Background: a spring-driven pin throws this disc through 45°, and the disc works a switch. Two are used per switch, at a lower and an upper socket, the upper one turned half round. One shape must serve both; 4,800 a year.

Angles are anticlockwise from the right, with the disc open in the lower place; in the upper place, all that follows is turned half round with it. The disc turns clockwise from there.
- It runs on a 15.9 mm journal, in a space 5.6 mm thick.
- Drive pin: 10 mm, at radius 30 and 152°. It moves 90° clockwise free, then takes the disc along, and likewise on the way back.
- Stop pillar: 12 mm, at radius 48; at -30° in the lower place, at 210° in the upper.
- Output pin: 7 mm seat at radius 52, 292.5°. Lock pin: 7 mm seat at radius 32, 202.5°.
- A locking tooth enters the rim at the top, to radius 42.1 at its deepest. It swings about a pivot 64 up and 48 to the right or left, between radii 56 and 64.
- The pin drives with up to 28 N m, and strikes with up to 9 J from its free run.

Every function of this disc is an outline in one plane, so it is fine-blanked from 5 mm 42CrMo4. 4,800 like pieces a year justify the tool. Hardening lets it take the blows. The steady push is small: 28 N m at 30 mm radius is 930 N, or 19 MPa on the pin's 10 by 5 mm. The blow is far harder: if pin and disc give 0.5 mm, 9 J peak at 36 kN, or 720 MPa, against the 900 MPa at which this steel yields when hardened and tempered. The 0.5 mm is a guess, so the slot's ends must be checked for dents in an endurance run. The bore and pin seats are ground after hardening.

The disc has 48 mm radius and a 16 mm bore. A curved slot, 10.6 mm wide, runs from 62° to 152°, so the pin has its free 90° and then meets an end.

Two recesses in the rim, from -30° to 15° and from 210° to 255°, let a pillar stop the disc at both ends of its 45°. Each place uses one of them.

At the top are two notches, 6 mm deep, so the tooth clears their floor by 0.1 mm. Their flanks curve about the tooth's two possible pivots, so the force of a blow runs through the pivot and doesn't lift the tooth.

A 20 mm wide arm carries the output pin beyond the rim.

The corners where notches, recesses and arm meet the rim have a radius of 1 mm. If they were sharp, fine-blanking would tear them and chip the tool. The rounding leaves over 4 mm of each notch's flank for the tooth, and the rim turns less than 0.01 mm further before a pillar stops it.

The model, in CadQuery:

```python
"""Throw disc."""

from math import cos, degrees, hypot, radians, sin
import cadquery as cq

THROW = 45
MAIN_Z, EARTH_Z = 891, 1019
DISC_T = 5
PLAY = 0.5
WIND = 90
DISC_R = 48
STRUT_R = 30
OUTPUT_R = 52
LOCK_R = 32
STRUT_ANGLE, OUTPUT_ANGLE, LOCK_ANGLE, STOP_ANGLES = 152, 270 + THROW / 2, 180 + THROW / 2, (-30, 210)
JOURNAL_D = 16
PILLAR_D = 12
ROCKER_ARM = 48
NOTCH = 5
DOG_R = (56, 64)


def polar(r, angle, about=(0, 0)):
    return (about[0] + r * cos(radians(angle)), about[1] + r * sin(radians(angle)))


def arc_slot(r, start, sweep, pin, play=0.0):
    """A curved slot about the origin whose ends meet a pin at start and at start + sweep."""
    short = degrees(play / 2 / r)
    a, b = start + short, start + sweep - short
    middle = (a + b) / 2
    half = (pin + play) / 2
    return (
        cq.Workplane("XY")
        .moveTo(*polar(r + half, a))
        .threePointArc(polar(r + half, middle), polar(r + half, b))
        .threePointArc(polar(half, b + 90, polar(r, b)), polar(r - half, b))
        .threePointArc(polar(r - half, middle), polar(r - half, a))
        .threePointArc(polar(half, a - 90, polar(r, a)), polar(r + half, a))
        .close()
        .extrude(DISC_T)
    )


PIVOT_SEAT = 7


def stopped_disc(swing, stops=STOP_ANGLES):
    """A disc whose rim is cut back so that a pillar stops it at both ends of its swing."""
    disc = cq.Workplane("XY").circle(DISC_R).extrude(DISC_T)
    for angle in stops:
        disc = disc.cut(arc_slot(DISC_R, angle, swing, PILLAR_D, 0.6))
    return disc


def lost_motion():
    """The drive pin runs free in this slot for 90 degrees, then meets its end and takes the disc along."""
    return arc_slot(STRUT_R, STRUT_ANGLE - WIND, WIND, 10, 0.6)


def dog_notch(side):
    """Takes the locking tooth while the disc stands open. Its flanks curve about the tooth's pivot, so no blow lifts the tooth. side: 1 for the lower place, -1 for the upper."""
    lane = (
        cq.Workplane("XY")
        .center(side * ROCKER_ARM, (EARTH_Z - MAIN_Z) / 2)
        .circle(DOG_R[1] + PLAY)
        .circle(DOG_R[0] - PLAY)
        .extrude(DISC_T)
    )
    window = cq.Workplane("XY").center(0, (DISC_R + 1) / 2).rect(32, DISC_R + 1).extrude(DISC_T)
    core = cq.Workplane("XY").circle(DISC_R - NOTCH - 1).extrude(DISC_T)
    return (
        lane.intersect(window)
        .cut(core)
        .edges("|Z")
        .filter(lambda e: hypot(e.Center().x, e.Center().y) < DISC_R - NOTCH)
        .fillet(0.6)
    )


output = polar(OUTPUT_R, OUTPUT_ANGLE)
arm = (
    cq.Workplane("XY")
    .center(*polar(OUTPUT_R / 2, OUTPUT_ANGLE))
    .slot2D(OUTPUT_R + 20, 20, OUTPUT_ANGLE)
    .extrude(DISC_T)
)
journal = cq.Workplane("XY").circle(JOURNAL_D / 2).extrude(DISC_T)
pivots = (
    cq.Workplane("XY")
    .pushPoints([output, polar(LOCK_R, LOCK_ANGLE)])
    .circle(PIVOT_SEAT / 2)
    .extrude(DISC_T)
)

result = (
    stopped_disc(THROW)
    .union(arm)
    .cut(lost_motion())
    .cut(dog_notch(1))
    .cut(dog_notch(-1))
    .cut(journal)
    .cut(pivots)
    .edges("|Z")
    .filter(lambda e: abs(hypot(e.Center().x, e.Center().y) - DISC_R) < 0.01)
    .fillet(1)  # fine-blanking would tear sharp corners at the rim
)
```
